Design the front left leg of a 437 g camera drone, 50,000 a year. It fits up into the open underside of a motor cup with a 20 mm bore. Seats for it lie 3.1 mm above the cup's lower rim, and the ground is 41.5 mm below that rim. Three M2 screws stand on a 12 mm circle, at 0, 120 and 240 degrees from the arm's outward line. The first already holds the motor, and its head, 4 mm across and 1.6 mm high, hangs below the seats; the other two, M2 x 8, are free to hold the leg. The leg also houses a 5 GHz antenna, 2.8 mm in diameter and 24 mm long, whose lead runs up into the cup. A soft pad, 5.2 x 6.4 mm and 1.4 mm thick, pushes into the foot with a 3.6 x 4.8 mm stem, 3 mm long. A hard landing puts 13 N on the foot from any side.

The antenna decides the form: a hollow leg, in a plastic that lets radio through. I mould it in PA6-GF30 as a tapered tube with 1.1 mm walls, 7.4 x 9.8 mm at the root and 5.2 x 6.4 mm at the foot.

Sideways, 13 N x 40.5 mm = 527 N mm on a root modulus of about 50 mm³ gives 11 MPa, which is low for this nylon. The bore at the foot is 3.0 x 4.2 mm, so it squeezes the pad's stem.

The tube starts 5.3 mm off the cup's centre, where its bore swallows the head of the motor's own screw. The other two screws pass through a 2.8 mm flange, with wells for their heads.

The leg leans 9°, and the mould opens along the tube. The flange's rim therefore slopes by 10°, which leaves about 1° of draft on its tightest side. Wells and screw holes run along the same line. Left whole, the tube's two outer corners would stand 0.1 to 0.2 mm proud of the flange's lower edge, which is 9.3 mm from the cup's centre, and the notch above them would be an undercut that this mould can't release. I therefore trim both corners to just inside that edge, along the tube with 1° of draft; the wall there is still about 0.85 mm.

The part in build123d (millimetres):

```python
"""Left leg."""

import math
from build123d import *

M2_CLEAR = 2.3
M2_WELL = 4.5
FLANGE_T = 2.8
FLANGE_R = 9.8
FLANGE_WELL = 1.2
LEG_ROOT, LEG_TIP, LEG_WALL = (7.4, 9.8), (5.2, 6.4), 1.1
LEG_ROOT_X, LEG_LEAN, LEG_LEAN_WAY, LEG_LENGTH = 5.3, 9, 135, 40.5
FOOT_ROOT_X = 5.6
FOOT_LEAN = 8
FOOT_LENGTH = 10.4
MOTOR_PCD = 12


def polar(r, degrees, about=(0, 0)):
    return about[0] + r * math.cos(math.radians(degrees)), about[1] + r * math.sin(math.radians(degrees))


def motor_holes(about=(0, 0)):
    return [polar(MOTOR_PCD / 2, a, about) for a in (0, 120, 240)]


def leg_tilt(front, side=1):
    """From a leg's own frame (z along it, origin in the middle of its root) to the underside of its flange."""
    x, lean, way = (LEG_ROOT_X, LEG_LEAN, side * LEG_LEAN_WAY) if front else (FOOT_ROOT_X, FOOT_LEAN, 0)
    return Pos(x, 0, 0) * Location((0, 0, 0), (*polar(1, way - 90), 0), lean)


def leg_tube(front, inset=0, past=0):
    length = LEG_LENGTH if front else FOOT_LENGTH
    with BuildPart() as part:
        for z in (FLANGE_T + 2, -length - past):
            size = [a + (b - a) * -z / length - 2 * inset for a, b in zip(LEG_ROOT, LEG_TIP)]
            with BuildSketch(Plane.XY.offset(z)):
                RectangleRounded(*size, 2.5 - inset)
        loft()
    return part.part


front = True

flange = leg_tilt(front).inverse()
with BuildPart() as part:
    add(leg_tube(front))
    split(bisect_by=Plane(flange), keep=Keep.BOTTOM)
    trim_r, taper = FLANGE_R - 0.65, LEG_LENGTH * math.tan(math.radians(1))
    with Locations([flange.position]):  # trims the tube's outer corners to just inside the flange's lower edge, so that the mould releases them
        Cone(trim_r - taper, trim_r + taper, 2 * LEG_LENGTH, mode=Mode.INTERSECT)
    with Locations(flange):
        Cone(FLANGE_R - 0.5, FLANGE_R, FLANGE_T, align=(Align.CENTER, Align.CENTER, Align.MIN))
    add(leg_tube(front, LEG_WALL, 0.5), mode=Mode.SUBTRACT)
    with Locations([(flange * Pos(x, y, (FLANGE_T + FLANGE_WELL) / 2)).position for x, y in motor_holes()[1:]]):
        Cylinder(M2_CLEAR / 2 + 0.1, 2 * FLANGE_T, mode=Mode.SUBTRACT)
    with BuildPart(mode=Mode.SUBTRACT):  # wells for the screws' heads
        with Locations([(flange * Pos(x, y, FLANGE_WELL / 2)).position for x, y in motor_holes()[1:]]):
            Cylinder(M2_WELL / 2, FLANGE_T)
        split(bisect_by=Plane(flange).offset(FLANGE_WELL), keep=Keep.BOTTOM)

result = part.part
```
